Fixed body of a 25.4 mm stroke air slide: it holds the cylinders and the guide, and bolts to a machine. Indoors, 10 bar, 1,200 a year. Datum: mounting face y0, centre line x0, rear end z0.
- Two 12 mm pistons at x±19, y9. Each end: 12.95 mm gland, shoulder 11.7 deep, behind a 13x1 bore ring.
- Stop screw at x0, y9: M10x1 thread, 8.7 collar ending at z28, 7 mm shank, 13 mm padded head from z84; advances 17 to a hard stop.
- 9 mm rail on y20; M3 at z10, 30, 50, 70.
- Stop block, either side: M3 at x±26.7, z70.5 and 86; 3 mm dowel at z80.5; 620 N forwards.
- Machine: 10-24 at x±8.5, z26 and 64; 4 mm dowels at x0, z26, 64, 81; 6-32 screws from above pass the z64 pair.
- Two 10-32 ports; two 4 mm magnetic switches.
- Room: z90.5, y21.6, 75 wide; beyond x±18 only y20.5, where the moving stop passes.

At 1,200 a year the bodies use about 110 m of section, enough for an extrusion die, and the die forms both switch grooves. 6061-T6 keeps the body light and lets a magnet's field through. It is machined from all six sides, then honed and hard anodised for the seals.

The bores leave 3 mm to the mounting face. At 10 bar the hoop stress there is only 1 × 6/3 = 2 MPa. Each gland seat is 13 mm across and 12 mm deep. Behind it a 12.6 mm gallery takes the air, and a 30° ramp leads to the bore, so seal lips meet no hole edge. Cross drillings above the stop screw join the galleries, so one port feeds both cylinders.

The screw's 9 mm tap drill ends flat at z45, where the collar stops after 17 mm. The head sits in a 16.5 mm recess that gives the pad room to bulge. It leaves just 0.75 mm to the mounting face.

The model, in FreeCAD:

```python
"""Body."""

import math
import FreeCAD as App
import Part
from FreeCAD import Vector


class Thread:
    def __init__(self, d, drill):
        self.d = d
        self.drill = drill


M3 = Thread(3, 2.5)
M10_FINE = Thread(10, 9)
UNC_8 = Thread(4.17, 3.5)  # No. 8-32 UNC, ASME B1.1
UNC_10 = Thread(4.83, 3.8)  # No. 10-24 UNC, ASME B1.1: coarse, for bolting into aluminium
UNF_10 = Thread(4.83, 4.1)  # No. 10-32 UNF, ASME B1.1: air ports
DRILL_POINT = 118
MOUTH = 0.2  # countersink at tapped holes
NICK = 0.1  # countersink at the stop screw's recess and at dowel holes
EDGE = 0.2  # broken edges
LEAD_IN = 0.3
REAM_STOCK, REAM_RUN_OUT = 0.2, 0.5
M3_TAPPED, M3_DRILLED = 6.5, 7.5
DOWEL_D = 4  # H7, for ISO 8734 dowels
DOWEL_DEEP = 4
DOWEL_SHALLOW = 2.5  # the body's rear hole, which lies under the retract screw's thread
BORE = 12
BORE_X, AXIS_Y = 19, 9
HEIGHT = 34.8  # mounting face to the top of the moving table
BODY_W, BODY_H, BODY_L = 67, 20, 90
BODY_CORNER = 0.4
PAD_W, PAD_H = 26, 1  # raised strip that holds the rail's channel
CHANNEL_W = 9.05
SWITCH_YS, SWITCH_MOUTH = (6.3, 12.9), 3.2
SWITCH_D, SWITCH_DEPTH = 4.1, 2.3  # C-slot for 4 mm round switches
PATTERN = 17  # tooling pattern: the mounting face and the moving table share it, so that slides bolt to each other
MOUNT_FRONT, MOUNT_SPAN = 26, 38
MOUNT_ZS = (BODY_L - MOUNT_FRONT, BODY_L - MOUNT_FRONT - MOUNT_SPAN)
DOWEL_ZS = (MOUNT_ZS[0] + PATTERN, MOUNT_ZS[0])  # the deep pair
MOUNT_TAPPED, MOUNT_DRILLED = 10, 12
MOUNT_COUNTERBORE, MOUNT_SINK = 6.2, 7.5  # front pair: a 6-32 x 3/4 cap screw goes through from above and stands out 5.5
RECESS_D = 16.5
RECESS_DEPTH = 6
RETRACT_BORE, RETRACT_TAPPED, RETRACT_DRILLED = 7.3, 42, 45  # the tap drill's flat floor ends the retract screw's range
SEAT_D, SEAT_DEPTH = 13, 12  # takes a cartridge in front and a plug behind
SEAT_LEAD, SEAT_LEAD_ANGLE = 0.3, 30
GALLERY_D, GALLERY_DEPTH = 12.6, 17.5  # the air enters here, clear of the piston seals' free lips; a ramp leads on to the bore
RING_GROOVE_D, RING_GROOVE_W, RING_EDGE = 13.6, 1.1, 1.5  # DIN 472 13 x 1
PORT_INSET = 15  # from each end; the rear port extends, the front port retracts
PORT_ZS = (PORT_INSET, BODY_L - PORT_INSET)
PORT_TAPPED, PORT_DRILLED, ORIFICE_D = 5, 6.4, 2.5
# passages: thread, y, entry_d, entry, tapped, drilled; the plug lies at the bottom of a plain entry
LEFT_PASSAGE = (UNC_8, 16.85, 4.3, 5, 11.2, 38.9)  # cross drillings from both sides meet past the retract screw
RIGHT_PASSAGE = (M3, 17.4, 3.1, 4, 9, 28.2)
WINDOW_D, WINDOW_W, WINDOW_RISE = 10, 2.5, 3.5  # keyseat that opens each gallery to its cross drilling
RAIL_END = 10
RAIL_PITCH = 20
RAIL_HOLES = 4
RAIL_SCREW_ZS = [RAIL_END + k * RAIL_PITCH for k in range(RAIL_HOLES)]
BLOCK_L = 23.5
BLOCK_HOLE_X = 26.7
BLOCK_SCREW_INSET = 4
BLOCK_PIN_INSET = 9.5
BLOCK_SCREW_ZS = (BODY_L - BLOCK_SCREW_INSET, BODY_L - BLOCK_L + BLOCK_SCREW_INSET)
BLOCK_PIN_Z = BODY_L - BLOCK_PIN_INSET
PIN_D = 3
PIN_DEPTH = 4.5
SIDES = (-1, 1)
FRONT, REAR = Vector(0, 0, 1), Vector(0, 0, -1)
TOP, BASE = Vector(0, 1, 0), Vector(0, -1, 0)
RIGHT, LEFT = Vector(1, 0, 0), Vector(-1, 0, 0)
BORES = [(s * BORE_X, AXIS_Y) for s in SIDES]
FRONT_MOUNTS, REAR_MOUNTS = ([(s * PATTERN / 2, z) for s in SIDES] for z in MOUNT_ZS)
BLOCK_SCREWS = [(s * BLOCK_HOLE_X, z) for s in SIDES for z in BLOCK_SCREW_ZS]
BLOCK_PINS = [(s * BLOCK_HOLE_X, BLOCK_PIN_Z) for s in SIDES]


def point_length(d):
    return d / 2 / math.tan(math.radians(DRILL_POINT / 2))


def pocket(way, point, d, depth, mouth=0.0):
    """A flat-bottomed hole from the point into the face that looks this way, with a countersunk mouth."""
    tools = [Part.makeCylinder(d / 2, depth, point, way * -1)]
    if mouth:
        tools.append(Part.makeCone(d / 2 + mouth, d / 2, mouth, point, way * -1))
    return tools


def drilled(way, point, d, depth, mouth=0.0):
    """A hole that ends in the drill's point; depth is that of its full diameter."""
    tip = Part.makeCone(d / 2, 0, point_length(d), point - way * depth, way * -1)
    return pocket(way, point, d, depth, mouth) + [tip]


def tapped(way, point, thread, depth, drill_depth, mouth=MOUTH):
    return drilled(way, point, thread.drill, drill_depth) + pocket(way, point, thread.d, depth, mouth)


def dowel_hole(way, point, d, depth):
    """Reamed H7, in a pilot that is flat-drilled deep enough for the reamer's run-out."""
    return pocket(way, point, d - REAM_STOCK, depth + REAM_RUN_OUT) + pocket(way, point, d, depth, NICK)


def corners(shape, *points):
    """The lengthwise edges at these points of the section and at their mirror images."""
    return [
        e for e in shape.Edges
        if abs(e.BoundBox.ZLength - BODY_L) < 1e-3
        and any(math.hypot(abs(e.CenterOfMass.x) - x, e.CenterOfMass.y - y) < 1e-4 for x, y in points)
    ]


def prism(points):
    """The closed outline, extruded over the body's length."""
    outline = [Vector(x, y, 0) for x, y in points + points[:1]]
    return Part.Face(Part.makePolygon(outline)).extrude(Vector(0, 0, BODY_L))


def extrusion():
    """The extrusion, with the rail's pad and both switch grooves."""
    shape = Part.makeBox(BODY_W, BODY_H, BODY_L, Vector(-BODY_W / 2, 0, 0))
    shape = shape.makeFillet(BODY_CORNER, corners(shape, (BODY_W / 2, BODY_H)))
    pad = prism([
        (-PAD_W / 2 - PAD_H, BODY_H),
        (PAD_W / 2 + PAD_H, BODY_H),
        (PAD_W / 2, BODY_H + PAD_H),
        (-PAD_W / 2, BODY_H + PAD_H),
    ])
    shape = shape.fuse(pad).removeSplitter()
    x = BODY_W / 2 - SWITCH_DEPTH
    for y in SWITCH_YS:
        shape = shape.cut(Part.makeCylinder(SWITCH_D / 2, BODY_L, Vector(x, y, 0)))
        shape = shape.cut(Part.makeBox(SWITCH_DEPTH, SWITCH_MOUTH, BODY_L, Vector(x, y - SWITCH_MOUTH / 2, 0)))
    shape = shape.removeSplitter()
    mouths = [(BODY_W / 2, y + s * SWITCH_MOUTH / 2) for y in SWITCH_YS for s in SIDES]
    return shape.makeFillet(EDGE, corners(shape, *mouths))


body = extrusion()

# broken edges round the mounting face and up both ends
envelope = Part.makeBox(BODY_W, HEIGHT, BODY_L, Vector(-BODY_W / 2, 0, 0))
envelope = envelope.makeChamfer(LEAD_IN, envelope.Edges)
body = body.common(envelope)

# the rail's channel
body = body.cut(prism([
    (-CHANNEL_W / 2, BODY_H),
    (CHANNEL_W / 2, BODY_H),
    (CHANNEL_W / 2, BODY_H + PAD_H - LEAD_IN),
    (CHANNEL_W / 2 + LEAD_IN, BODY_H + PAD_H),
    (-CHANNEL_W / 2 - LEAD_IN, BODY_H + PAD_H),
    (-CHANNEL_W / 2, BODY_H + PAD_H - LEAD_IN),
]))

tools = []

# cylinders, alike at both ends; the bores are honed
slope = math.tan(math.radians(SEAT_LEAD_ANGLE))
for x, y in BORES:
    tools += pocket(FRONT, Vector(x, y, BODY_L), BORE, BODY_L)
for way, z in ((FRONT, BODY_L), (REAR, 0)):
    for x, y in BORES:
        end = Vector(x, y, z)
        tools += pocket(way, end, SEAT_D, SEAT_DEPTH)
        tools.append(Part.makeCone(SEAT_D / 2 + SEAT_LEAD, SEAT_D / 2, SEAT_LEAD / slope, end, way * -1))
        tools += pocket(way, end - way * RING_EDGE, RING_GROOVE_D, RING_GROOVE_W)
        tools += pocket(way, end, GALLERY_D, GALLERY_DEPTH)
        # ramp that closes the piston seals' lips
        tools.append(Part.makeCone(GALLERY_D / 2, BORE / 2, (GALLERY_D - BORE) / 2 / slope, end - way * GALLERY_DEPTH, way * -1))

# retract screw
tools += pocket(FRONT, Vector(0, AXIS_Y, BODY_L), RECESS_D, RECESS_DEPTH, NICK)
tools += pocket(FRONT, Vector(0, AXIS_Y, BODY_L), RETRACT_BORE, BODY_L)
tools += pocket(REAR, Vector(0, AXIS_Y, 0), M10_FINE.drill, RETRACT_DRILLED)
tools += pocket(REAR, Vector(0, AXIS_Y, 0), M10_FINE.d, RETRACT_TAPPED, MOUTH)

# air passages
for z in PORT_ZS:
    port = Vector(-BODY_W / 2, AXIS_Y, z)
    tools += tapped(LEFT, port, UNF_10, PORT_TAPPED, PORT_DRILLED)
    tools += pocket(LEFT, port, ORIFICE_D, BODY_W / 2 - BORE_X)
for side, way, passage in zip(SIDES, (LEFT, RIGHT), (LEFT_PASSAGE, RIGHT_PASSAGE)):
    thread, y, entry_d, entry, thread_depth, drill_depth = passage
    for z in PORT_ZS:
        start = Vector(side * BODY_W / 2, y, z)
        tools += tapped(way, start, thread, thread_depth, drill_depth, mouth=0)
        tools += drilled(way, start, entry_d, entry)
for x, y in BORES:
    for z in PORT_ZS:
        tools.append(Part.makeCylinder(WINDOW_D / 2, WINDOW_W, Vector(x, y + WINDOW_RISE, z - WINDOW_W / 2)))

# mounting face
for z in DOWEL_ZS:
    tools += dowel_hole(BASE, Vector(0, 0, z), DOWEL_D, DOWEL_DEEP)
tools += dowel_hole(BASE, Vector(0, 0, MOUNT_ZS[1]), DOWEL_D, DOWEL_SHALLOW)
for x, z in REAR_MOUNTS:
    tools += tapped(BASE, Vector(x, 0, z), UNC_10, MOUNT_TAPPED, MOUNT_DRILLED)
for x, z in FRONT_MOUNTS:
    tools += tapped(BASE, Vector(x, 0, z), UNC_10, MOUNT_TAPPED, BODY_H + PAD_H)
    tools += pocket(TOP, Vector(x, BODY_H + PAD_H, z), MOUNT_COUNTERBORE, MOUNT_SINK)

# rail, and a stop block in either position
for z in RAIL_SCREW_ZS:
    tools += pocket(TOP, Vector(0, BODY_H, z), M3.d, BODY_H - AXIS_Y, MOUTH)
for x, z in BLOCK_SCREWS:
    tools += tapped(TOP, Vector(x, BODY_H, z), M3, M3_TAPPED, M3_DRILLED)
for x, z in BLOCK_PINS:
    tools += dowel_hole(TOP, Vector(x, BODY_H, z), PIN_D, PIN_DEPTH)

for tool in tools:
    body = body.cut(tool)

result = body.removeSplitter()
Part.show(result)
```
